A mobile robot's battery slides out lengthwise at the tail, and about 3 N of cable has to cross over its path without touching it. Across the robot, with y counted from the centre line toward the battery, the pack fills y −5 to 143 mm and its top is 158 mm above the floor; the shell's underside is at 177 mm, and the cables are up to 8 mm thick. The only support is a flat cast roof 111 mm up, with two M5 threads 17 mm apart at y −36 and a caster's nut at y −88. A 10 mm hexagon post stands on the same roof at y −40, 24 mm forward of the threads' middle. An aerial's M8 stud hangs from the shell at y 45, 18 mm tailward of that middle, down to 172 mm, and its 13 mm nut down to 173 mm. We need 500 a year for indoor use.

With support on one side only, the bridge has to be a cantilever, and thin: 19 mm lies between battery and shell, and the cables take 8 of it. I bend it from 2 mm galvanised sheet.

The foot sits on the cast roof from y −46 to −21. The upright rises there, about 15 mm clear of the pack's side, and the shelf runs to y 154, 11 mm past the pack's far edge. Its top is at 163 mm, so its underside clears the pack by 3 mm, and the thickest cable ends 6 mm under the shell. The aerial's stud and nut reach up to 7 mm in over the shelf's tailward edge, though, and the stud would leave that cable only 1 mm. Those 7 mm are for cables up to 4 mm thick, which keep 5 mm.

At 34 mm wide, 3 N of cable and the sheet's own 0.9 N, spread over the 175 mm shelf, make its end sag by about 1.2 mm, half of it from the upright's bending. That leaves 1.8 mm over the pack. A hand is another matter: about 2.6 N more at the tip closes the 3 mm gap. The sheet then rests on the pack and springs back.

The gap is too small for ordinary bending. One bend that is 1° out moves the shelf's end by 3.1 mm, and with the sag the sheet would scrape on the pack. So the drawing holds the top of the shelf's end at 52 to 54 mm above the foot's underside, checked on every piece after bending and corrected at the upper bend. At 54 mm the thickest cable still ends 4 mm under the shell, and the thin ones keep at least 3 mm from the stud.

On a flat shelf the cables could slip off as the robot moves, and hang in the pack's way. So both edges have a notch 3 mm wide and 2 mm deep at y −12 and at y 149, for two 2.5 mm cable ties that pass beside the pack and not over it, with their heads under the shelf. A shelf that ended at y 146 would have only 3 mm beyond the pack, too little for the far notches.

The 3.5 mm lead of the tail's safety edge rises at y 151 to 159, and its bend would run into the end of this shelf. I ask the harness's designer to bring the lead's upper end out to y 167. The 3.5 mm lead of the tail light on that side slopes up until y 152, so it would rub on the shelf's end, and it turns off the shelf just before the near tie. It should be level from y 157 on, and pass through both ties.

CAD program (CadQuery, mm):

```python
"""Cable bridge. It keeps the cables that cross the tail out of the battery's way.

X is the brief's y, from the same centre line; y = 0 is the middle of the bridge's width, and z = 0 is the cast roof, 111 mm above the floor."""

import cadquery as cq

CLEARANCE = {3: 3.4, 4: 4.5, 5: 5.5, 6: 6.6, 8: 9}
WELL_TOP = 111
BRIDGE_W, BRIDGE_YS, BRIDGE_Z = 34, (-46, -36, -21, 154), 163  # the cable bridge over the battery: foot's end, screws, upright, shelf's end; the shelf's top
SHEET_T = 2
TIE_YS, TIE_NOTCH = (-12, 149), (3, 2)  # the cable ties pass on each side of the battery; their notches' width and depth
SIDES = (1, -1)

BRIDGE_FEET = [(BRIDGE_YS[1], side * BRIDGE_W / 4) for side in SIDES]
BRIDGE_RISE = BRIDGE_Z - WELL_TOP - 1

# The sheet's faces: the upright's two sides, the shelf's underside and top
back, front = BRIDGE_YS[2] - SHEET_T / 2, BRIDGE_YS[2] + SHEET_T / 2
under, top = BRIDGE_RISE - SHEET_T / 2, BRIDGE_RISE + SHEET_T / 2


def bend(body, x, z, radius):
    """Rounds the corner that runs across the sheet at x, z."""
    return body.edges(cq.selectors.NearestToPointSelector((x, 0, z))).fillet(radius)


# After bending, the top of the shelf's end must lie 52 to 54 above the foot's underside.
bridge = (
    cq.Workplane("XZ")
    .polyline([
        (BRIDGE_YS[0], 0), (front, 0), (front, under), (BRIDGE_YS[3], under),
        (BRIDGE_YS[3], top), (back, top), (back, SHEET_T), (BRIDGE_YS[0], SHEET_T),
    ])
    .close()
    .extrude(BRIDGE_W / 2, both=True)
)
for x, z, radius in (
    (front, 0, 2 * SHEET_T),
    (back, SHEET_T, SHEET_T),
    (back, top, 2 * SHEET_T),
    (front, under, SHEET_T),
):
    bridge = bend(bridge, x, z, radius)

screw_holes = cq.Workplane("XY").pushPoints(BRIDGE_FEET).circle(CLEARANCE[5] / 2).extrude(2 * SHEET_T)
tie_notches = (
    cq.Workplane("XY", origin=(0, 0, BRIDGE_RISE))
    .pushPoints([(y, side * BRIDGE_W / 2) for y in TIE_YS for side in SIDES])
    .box(TIE_NOTCH[0], 2 * TIE_NOTCH[1], 2 * SHEET_T)
)

result = bridge.cut(screw_holes).cut(tie_notches)
```
